- Needed: the seal between a robot's cast head and the long cover over its three wrist motors.
- Datum: the elbow axis for lengths, the forearm's axis for heights.
- Head's flank: milled flat, from −180 to 215 and from −80 to 80, with its upper rear corner rounded to 50.
- Cover: the same outline, with a 12 mm rim. Its hollow is an oval 128 high with round ends centred at −95 and 131.
- Three gearbox flanges, Ø106, stand inside the oval at −92, 18 and 128. Each may be shifted 2 mm either way.
- Only four screws hold the cover, M6, at (200, 65), (200, −65), (−165, −65) and (−153, 61).
- Air at up to 2 mbar inside; overspray and washing outside, IP65.
- 40 a year. The cover is opened to service the motors.

With screws up to 365 mm apart, the rim can bow between them, so the seal must be soft and wide. It is drawn as a 2 mm sheet of NBR at 50 Shore A, meant to be squeezed to 1.7.

The outline follows the head and the opening follows the cover's hollow. The band is 16 mm at its narrowest, above and below, and about 20 at the ends. Its area is some 20,900 mm². A band 16 wide and 2 thick can bulge only at its edges, which raises the rubber's modulus from 2.2 MPa to about 33. A squeeze of 15% then takes 5 MPa, which is 100 kN, or 26 kN for each M6. An M6 of class 8.8 gives about 9 kN, and four of them take only 0.1 mm off the sheet, no more than its thickness may vary.

So the seal as drawn is too stiff for its four screws, and can't be trusted to seal between them. Before it is made, the sheet must change to closed-cell NBR sponge, 3 mm thick, with the holes opened to 13 for an M6 washer, 1.6 thick, round each screw as a stop. Squeezed to 1.6, soft sponge takes some 0.2 MPa at most, or 1 kN for each screw, and 5 mm of it is left between the rear upper hole and the rounded corner.

The oval opening clears the gearbox flanges by 14 mm at the ends, so the drives can be shifted without touching the seal. The four Ø6.6 holes sit in the corners, where the band is widest. The rear upper one lies lower and farther in than its fellows, and keeps 8 mm of rubber to the rounded corner.

A knife plotter cuts the sponge; 40 pieces need no die. A laser must not, as most NBR sponge has PVC in it and would give off hydrogen chloride.

The part in CadQuery (millimetres):

```python
"""Oval gasket."""

import cadquery as cq

FOREARM_RISE = 250
GASKET = 2  # NBR sheet of 50 Shore A as cut
HEAD_HALF = 80
HEAD_UNDER = 170
HEAD_REAR, HEAD_FRONT, HEAD_CORNER = -180, 215, 50
HEAD_HEIGHT = 2 * (FOREARM_RISE - HEAD_UNDER)
DRIVE_X = (-92, 18, 128)  # the cross shafts of axes 4, 5 and 6
OVAL_R = 70
OVAL_X = (DRIVE_X[0] - 3, DRIVE_X[2] + 3)
OVAL_WALL = 6
OVAL_BOLTS = [(200, 65), (200, -65), (-165, -65), (-153, 61)]
BOLT_CLEARANCE = 6.6  # M6

top = HEAD_HEIGHT / 2
opening = 2 * (OVAL_R - OVAL_WALL)

result = (
    cq.Workplane("XZ", origin=(0, HEAD_HALF + GASKET, 0))
    .moveTo(HEAD_REAR, -top)
    .lineTo(HEAD_FRONT, -top)
    .lineTo(HEAD_FRONT, top)
    .lineTo(HEAD_REAR + HEAD_CORNER, top)
    .tangentArcPoint((HEAD_REAR, top - HEAD_CORNER), relative=False)
    .close()
    .pushPoints([(sum(OVAL_X) / 2, 0)])
    .slot2D(OVAL_X[1] - OVAL_X[0] + opening, opening)
    .pushPoints(OVAL_BOLTS)
    .circle(BOLT_CLEARANCE / 2)
    .extrude(GASKET)
)
```
